A toy quadcopter needs 400,000 of these shafts a year, each joining a moulded gear below to a propeller above at up to 5,200 rpm, with 10 mN m of peak torque, 0.48 N of lift and frequent crashes. From the lower end, in mm, the gear's 1.89 bore covers 0 to 3.6; two bronze bushes of 2 mm bore lie between 3.9 and 28.1; the propeller's 2.01 bore runs from 28.7 to a stop at 38, has a flat 0.655 from the axis above 32.4, and is held by a 1.2 cross screw at 34.7, which runs square to that flat.

The shaft must run in bronze, hold in plastic at both ends and stay straight after crashes. Stainless 420 wire can be cut and pointed in a header, drilled while soft, then hardened and ground.

The ground diameter is 1.97 mm, which leaves 0.03 mm of play in the bushes. Torque hardly loads it: 16 x 10 / (π x 1.97³) = 6.7 MPa in the full section.

The lower end is knurled to bite into the gear's smaller bore. At the top a flat 0.35 mm deep starts 31.2 mm up. It turns the propeller and sets its angle, so the 1.25 mm cross hole meets the screw.

That hole leaves only 0.36 mm of steel on each side and is the weakest section. It lies inside the propeller's stem, which supports it. Both ends are chamfered to enter their bores.

The part in build123d (millimetres):

```python
"""Rotor shaft."""

from build123d import *

BASE = (Align.CENTER, Align.CENTER, Align.MIN)
GEAR_Z = -10.2
BUSH_BORE = 2
BUSH_PLAY = 0.03
SHAFT_D, SHAFT_L, CROSS_Z, CROSS_HOLE = BUSH_BORE - BUSH_PLAY, 38, 24.5, 1.25
FLAT_Z = 21
FLAT_DEPTH = 0.35


def bore(d, low, high, mode=Mode.SUBTRACT):
    with Locations((0, 0, low)):
        Cylinder(d / 2, high - low, align=BASE, mode=mode)


# The end in the gear is knurled, and is drawn smooth
with BuildPart() as shaft:
    Cylinder(SHAFT_D / 2, SHAFT_L, align=BASE)
    chamfer(edges().filter_by(GeomType.CIRCLE), 0.3, 0.2)
    with Locations((SHAFT_D / 2 - FLAT_DEPTH, 0, FLAT_Z - GEAR_Z)):
        Box(SHAFT_D, SHAFT_D, SHAFT_L, align=(Align.MIN, Align.CENTER, Align.MIN), mode=Mode.SUBTRACT)
    with Locations(Plane.YZ.location * Pos(0, CROSS_Z - GEAR_Z)):
        bore(CROSS_HOLE, -SHAFT_D, SHAFT_D)

result = shaft.part
```
